- One piece that moves both arms and both legs of a toy robot together, by a 10 mm lift.
- Datum: the crank axis, front to back; x across, z up. Places are for the bottom of the stroke.
- Legs: pivots at (±26, -17), levers of 12.5 mm pointing inward, 1 degree above level.
- Arms: pivots at (±41, 48), levers of 19.3 mm pointing inward, 23 degrees below level.
- Each lever ends in a 4 mm pin that enters from behind. The legs' pins keep that size over the first 2.5 mm of the depth.
- Guide posts: 5.2 mm across, at x = ±18.8, z = 5.5 and 32.8.
- Pads on the gearbox stop the levers: the legs' pins 0.2 mm above their stroke, the arms' pins 0.3 mm below theirs.
- The top edges of the shell's hip openings stop the legs as they spread, with their pins 0.2 mm below their stroke.
- The front shell reaches into the plate's depth: posts 6.6 mm across at (±26.5, -17), and ribs that begin at x = ±28.8, from z = 39.5 to 52.
- Depth available: 3.5 mm.
- Drive: a 7 mm coil spring on the centre line, from z = 9.1 to 33.1, acting both ways with up to 29 N.
- The crank passes through: a 9.6 mm flange stays inside the plate, and a 16 mm eccentric with 5 mm throw must pass at assembly.
- Yearly need 200,000.

Four pins have to slide while the plate rises, so I choose acetal and mould it flat, 3 mm thick. A leg's pin bears on only 1.6 mm of the slot's depth. If one held leg takes all 29 N, that makes 29 / (4 x 1.6) = 4.5 MPa.

The slots are level and 4.25 mm wide. The pins swing in arcs, and the slots' lengths follow from that: 6 mm of room for the legs' pins and 2.2 mm for the arms'. Their rear edges have 0.5 mm chamfers, so four pins can be found at once.

The middle of the plate is 32 mm wide and runs between the posts. Above and below, it widens into shoulders that would meet the posts 0.8 mm beyond the stroke. With the limbs in place they don't get there: the pins have 0.12 mm of play to each side, so the legs' levers stop the plate 0.3 mm above the stroke, and the legs themselves, against the hip openings, 0.3 mm below it. The arms' levers would follow at 0.4 mm. On the way up the shoulders are no reserve either, for the legs' pins would meet the ends of their slots at 0.4 mm. The crank's window is 18.5 mm high, so the plate drops over the eccentric, and an upright slot clears the flange. The spring has a window of its own length.

The part in CadQuery (millimetres):

```python
"""Slider, drawn 1.9 mm above the bottom of its stroke. The crank's axis is at x = 0, z = 50, and y runs toward the front.

Four slots for the limbs, and a window that clears the crank; its shoulders lie above and below the guide posts."""

import math
import cadquery as cq

BOTH = (-1, 1)
SHOULDER = (41, 98)
HIP = (26, 33)
CRANK_Z, THROW, CRANK_TURN, ECCENTRIC_D, LEAD_IN = 50, 5, 52, 16, 0.5
FLANGE_D = 9.6
SLIDER_Y = (13, 16)
SLIDER_HALF = 16
OVERTRAVEL = 0.8
SPRING_D = 7
SPRING_Z = (61, 85)
LEVER_PIN = 4
LEG_LEVER, LEG_LEVER_RISE, ARM_LEVER, ARM_LEVER_RISE = 12.5, 10, 19.3, -17  # length, and angle over level
GUIDES = [(s * 18.8, z) for z in (55.5, 82.8) for s in BOTH]
GUIDE_D = 5.2
ECCENTRIC_AT = (THROW * math.sin(math.radians(CRANK_TURN)), CRANK_Z - THROW * math.cos(math.radians(CRANK_TURN)))
SLIDER_DOWN, SLIDER_UP = CRANK_Z - THROW - ECCENTRIC_AT[1], CRANK_Z + THROW - ECCENTRIC_AT[1]
THROUGH = SLIDER_Y[0] - SLIDER_Y[1]  # negative: toward the front


def turned(point, angle, about=(0, 0)):
    """A point of a limb as it lies with the limb tilted down by angle."""
    c, s = math.cos(math.radians(angle)), math.sin(math.radians(angle))
    return about[0] + point[0] * c + point[1] * s, about[1] - point[0] * s + point[1] * c


def both_ways(half):
    """The whole of a symmetric outline or line from its right half."""
    return [(-x, z) for x, z in half[::-1] if x] + list(half)


def pin_place(pivot, length, rise):
    return turned((-length, 0), rise, pivot)


def swing(length, rise, lift):
    """The angle by which a limb turns down as the slider lifts."""
    return math.degrees(math.asin(math.sin(math.radians(rise)) + lift / length)) - rise


def back(z=0):
    """A workplane on the slider's back, at height z."""
    return cq.Workplane("XZ", origin=(0, SLIDER_Y[0], z))


def eccentric_window(play):
    return back(ECCENTRIC_AT[1]).slot2D(2 * THROW + ECCENTRIC_D + 0.8, ECCENTRIC_D + play).extrude(THROUGH)


def spring_windows():
    """The spring's window, between two that save plastic."""
    length = SPRING_Z[1] - SPRING_Z[0]
    middle = sum(SPRING_Z) / 2
    spring = back(middle).rect(SPRING_D + 0.3, length).extrude(THROUGH).edges("|Y").fillet(0.3)
    sides = (
        back(middle)
        .rarray(SLIDER_HALF + SPRING_D / 2, 1, 2, 1)
        .rect(6, length - 3)
        .extrude(THROUGH)
        .edges("|Y")
        .fillet(2.5)
    )
    return spring.union(sides)


leg, arm = pin_place(HIP, LEG_LEVER, LEG_LEVER_RISE)[1], pin_place(SHOULDER, ARM_LEVER, ARM_LEVER_RISE)[1]
down, up = SLIDER_DOWN - OVERTRAVEL, SLIDER_UP + OVERTRAVEL
slots = []
for pivot, length, rise, z in ((HIP, LEG_LEVER, LEG_LEVER_RISE, leg), (SHOULDER, ARM_LEVER, ARM_LEVER_RISE, arm)):
    far = max(pin_place(pivot, length, rise + swing(length, rise, lift))[0] for lift in (SLIDER_DOWN, SLIDER_UP))
    slots.append((pivot[0] - length - 0.3, far + 0.35, z))
low, high, waist = GUIDES[0][1] - GUIDE_D / 2 - up, GUIDES[-1][1] + GUIDE_D / 2 - down, SPRING_Z[1] + 3.5

slider = (
    back()
    .polyline(both_ways([(13, leg - 5.1), (22.8, leg - 3), (22.8, low), (SLIDER_HALF, low), (SLIDER_HALF, high), (28, high),
                         (28, arm + 3.3), (19.8, arm + 3.8), (15, arm + 3.8), (9, waist)]))
    .close()
    .extrude(THROUGH)
    .edges("|Y")
    .filter(lambda edge: abs(edge.Center().x) > 20)
    .fillet(2.8)
)
slider = slider.cut(eccentric_window(2.5)).cut(spring_windows())
slider = slider.cut(
    back(CRANK_Z - (up + down) / 2).slot2D(up - down + FLANGE_D + 0.8, FLANGE_D + 0.8, 90).extrude(THROUGH)
)
for x0, x1, z in slots:
    slider = slider.cut(
        back(z)
        .pushPoints([(s * (x0 + x1) / 2, 0) for s in BOTH])
        .slot2D(x1 - x0 + LEVER_PIN + 0.25, LEVER_PIN + 0.25)
        .extrude(THROUGH)
    )
slider = (
    slider.faces("<Y")
    .wires()
    .filter(lambda mouth: mouth.BoundingBox().zlen < LEVER_PIN + 1)
    .edges()
    .chamfer(LEAD_IN)
)

result = slider
```
